Both ends of a magnet rotor need a ring that keeps core and magnets in place endwise and offers metal to drill away when the rotor is balanced for 5,000 rpm. The shaft's seat is ground to 24.06 h6; at the front a 27 mm shoulder stands 4 mm ahead of the core. The magnets lie between 42 and 48 mm across, under a band of 48.6, and the finished rotor must slip through a stator bore of 50. The rotor can reach 120 °C, and the rings must not come loose then. Each motor has two, so 4,000 a year.

Steel here would lead the magnets' flux round their ends, so I choose aluminium, 6061-T6, which is also quick to drill. It grows more than the shaft, and the fit has to allow for that.

From 20 to 120 °C a 24 mm aluminium bore outgrows steel by about 24 × 11.6 × 10⁻⁶ × 100 = 0.03 mm. I bore to 23.99 H7, which is 0.07 under the seat. With bore and shaft at their loose limits, 0.036 is left cold and a few microns hot, so the ring still grips.

The outside is 48, level with the magnets: it covers their ends, but for the chamfer at its edge, and stays below the band. The thickness of 4 fills the space to the shoulder. All edges have 0.5 chamfers, so the ring starts easily on the shaft from either face. It is turned, bored and parted off from bar.

The model, in build123d:

```python
"""Balance ring."""

from build123d import *

LEAD = 0.5  # lead-in chamfers
CORE_BORE = 24
CORE_GRIP = 0.06
RING_D, RING_T, RING_GRIP = 48, 4, 0.07  # balance rings, shrunk on; heat takes 0.03 of the grip
RING_BORE = CORE_BORE + CORE_GRIP - RING_GRIP


def outline(corners, plane=Plane.XY):
    """A sketch through corners (u, v), or (u, v, radius) where they are rounded."""
    with BuildSketch(plane) as sketch:
        Polygon(*[c[:2] for c in corners], align=None)
        for u, v, radius in (c for c in corners if len(c) == 3):
            fillet(sketch.vertices().sort_by_distance((u, v, 0))[0], radius)
    return sketch.sketch


def half_section(corners):
    """The sketch of a round piece, from corners (radius, z)."""
    return outline(corners, Plane.XZ)


def ring_corners(outside, bore, length, edge):
    r, b = outside / 2, bore / 2
    return [(b + edge, 0), (r - edge, 0), (r, edge), (r, length - edge), (r - edge, length), (b + edge, length), (b, length - edge), (b, edge)]


with BuildPart() as ring:
    revolve(half_section(ring_corners(RING_D, RING_BORE, RING_T, LEAD)), Axis.Z)

result = ring.part
```
